- Retains the hub of a lifting arm on its hinge shaft.
- Datum: the hub's end face, a ring from 12 to about 19 mm diameter, with one 4 mm keyway running out through it.
- Shaft: 12 mm, ends 1 mm inside the hub's face, with an M4 thread 10 mm deep in its middle. An M4 x 12 socket screw, head 7 mm, presses on the washer.
- The arm's cover has a 20 mm hole and must go on and off over washer and screw while both stay tight.
- Load: a brake spring pushes the hub off the shaft with 950 N, and a hand may add 150 N sideways on the arm: 1.1 kN in all.
- Workshop air with copper dust, no lubrication.
- One per machine, 60 machines a year.

The shaft ends short of the hub's face, so the washer bridges a 12 mm hole. A standard M4 washer is 9 mm across and would drop into it.

- 18 mm outside gives 3 mm of bearing on the hub, less at the keyway, and still passes the cover's 20 mm hole with 1 mm to spare. The arm's cover comes off without touching the hinge.
- The thickness is 3 mm because the washer bends between the screw's head and the hub. It bears the screw's whole pull, which must exceed the 1.1 kN or the hub works loose. Tightened to the 3 N m usual for M4, the screw pulls with about 3000 / (0.2 x 4) = 3.8 kN. As the washer bends, it bears on the rim of the hub's 12 mm bore and under the rim of the 7 mm head, 2.5 mm between the two contact circles: 3800 / π x 2.5 / 20 mm³ = 150 MPa, against a yield point of some 240 MPa. At 1 mm it would be nine times that, and the washer would dish.
- The screw is left with 8 mm of thread in the shaft, twice its diameter.
- The hole is 4.5 mm, clear of the screw.

It is turned and parted off from 303 bar, which cuts freely and needs no plating.

CAD program (FreeCAD, mm):

```python
"""Hub washer."""

import FreeCAD as App
import Part
from FreeCAD import Vector

HUB_WASHER_D = 18
HUB_WASHER_T = 3
CLEAR = {3: 3.4, 4: 4.5, 5: 5.5, 6: 6.6, 8: 9}


def make_ring(inside, outside, height):
    ring = Part.makeCylinder(outside / 2, height)
    return ring.cut(Part.makeCylinder(inside / 2, height))


result = make_ring(CLEAR[4], HUB_WASHER_D, HUB_WASHER_T)
Part.show(result)
```
